This part holds the right side of a tilting post to a vehicle floor; a matching part holds the left. Heights are from the floor, and distances back from the pivot.
- The post is 25.4 mm wide and 50.8 mm deep, and its flat side lies against this part.
- An M6 pivot bolt crosses at 46 mm height. A second M6 bolt, for the post's braces, crosses at the same height, 127 mm back.
- A 5 mm pin through the post, 13 mm straight below the pivot when upright, passes through this part and swings with the post. It must stop the post at about 2 degrees forward and 60 back.
- An arm turns with the post against the outer face. Its lower corners stay within 25 mm of the pivot.
- The two parts share 300 N sideways, 525 mm above the pivot.
- It is fixed by 1/4 in floor bolts; the floor is drilled to suit.
- Wet, muddy and shaking. 1,000 a year.

The side load bends the corner between floor and post, so that corner should be thick, square and unwelded. Stock 6061-T6 angle, 76.2 × 50.8 × 6.35 mm, gives this with only a saw cut at 177.8 mm.

The tall leg is the cheek. Its two bolt holes are drilled 6.3 mm, which leaves about 0.14 mm of play on a full 6 mm shank after powder coating. They lie 25.4 mm from the ends.

The pin runs in a 6 mm slot on a 13 mm radius, sweeping 58 degrees forward from straight below the pivot. The 0.5 mm of room each side of the pin adds about 2 degrees at each end, which gives the stops asked for. The cheek's holes and slot are milled in one set-up, so they agree. The slot makes the piece handed.

The foot is only 6.35 mm high, well below the arm's lower corners, which stay above 21 mm. Its two 7.9 mm floor holes are 152.4 mm apart, near the ends, for the longest hold against tipping. Outer corners are rounded, then the piece is tumbled and coated.

The model, in OpenSCAD:

```openscad
// Right base.

$fn = 96;

INCH = 25.4;
BOLT_HOLE = 6.3;  // drilled; 0.14 of play on a bolt's plain shank once coated
POST_W = INCH;
POST_D = 2 * INCH;
PIVOT_Z = 46;
// stock extruded angle
CHEEK_H = 3 * INCH;
FOOT_W = 2 * INCH;
ANGLE_T = INCH / 4;
BASE_L = 7 * INCH;
BASE_FRONT = -POST_D / 2;
CHEEK_R = 10;
FOOT_R = 8;
// 5/16 in holes for 1/4 in floor bolts
FLOOR_HOLE = 7.9;
FLOOR_X = 4 * INCH;
FLOOR_Y = 6 * INCH;
CHEEK_X = POST_W / 2 + ANGLE_T;  // outer face of a cheek
REAR_Y = BASE_L + 2 * BASE_FRONT;  // the rear bolt, level with the pivot
PIN_DROP = 13;
SLOT_W = 6;
SLOT_SWEEP = 58;
eps = 0.01;

// Point in the YZ plane at a radius and angle about the pivot.
function about_pivot(radius, angle) =
    [radius * cos(angle), PIVOT_Z + radius * sin(angle)];

// Points along an arc, both ends included.
function arc(centre, radius, from, to, steps = 48) =
    [for (i = [0:steps])
        let (a = from + (to - from) * i / steps)
        centre + radius * [cos(a), sin(a)]];

// Extrudes a YZ profile along +X.
module extrude_x(length) {
    rotate([90, 0, 90]) linear_extrude(length) children();
}

module base() {
    // cheek
    translate([POST_W / 2, 0, 0])
        extrude_x(ANGLE_T)
            hull() {
                translate([BASE_FRONT, 0])
                    square([BASE_L, CHEEK_H - CHEEK_R]);
                for (y = [BASE_FRONT + CHEEK_R, BASE_FRONT + BASE_L - CHEEK_R])
                    translate([y, CHEEK_H - CHEEK_R]) circle(CHEEK_R);
            }

    // foot
    linear_extrude(ANGLE_T)
        hull() {
            translate([POST_W / 2, BASE_FRONT])
                square([FOOT_W - FOOT_R, BASE_L]);
            for (y = [BASE_FRONT + FOOT_R, BASE_FRONT + BASE_L - FOOT_R])
                translate([POST_W / 2 + FOOT_W - FOOT_R, y]) circle(FOOT_R);
        }
}

module floor_holes() {
    for (side = [-1, 1])
        translate([FLOOR_X / 2, BASE_FRONT + BASE_L / 2 + side * FLOOR_Y / 2, -eps])
            cylinder(d = FLOOR_HOLE, h = ANGLE_T + 2 * eps);
}

module bolt_holes() {
    extrude_x(CHEEK_X + eps)
        for (y = [0, REAR_Y])
            translate([y, PIVOT_Z]) circle(d = BOLT_HOLE);
}

module slot() {
    r_in = PIN_DROP - SLOT_W / 2;
    r_out = PIN_DROP + SLOT_W / 2;
    start = 270 - SLOT_SWEEP;
    end = 270;
    steps = 24;
    step = SLOT_SWEEP / steps;

    extrude_x(CHEEK_X + eps)
        polygon(concat(
            [for (i = [1:steps - 1]) about_pivot(r_out, start + i * step)],
            arc(about_pivot(PIN_DROP, end), SLOT_W / 2, end, end + 180),
            [for (i = [1:steps - 1]) about_pivot(r_in, end - i * step)],
            arc(about_pivot(PIN_DROP, start), SLOT_W / 2, start + 180, start + 360)
        ));
}

difference() {
    base();
    floor_holes();
    bolt_holes();
    slot();
}
```
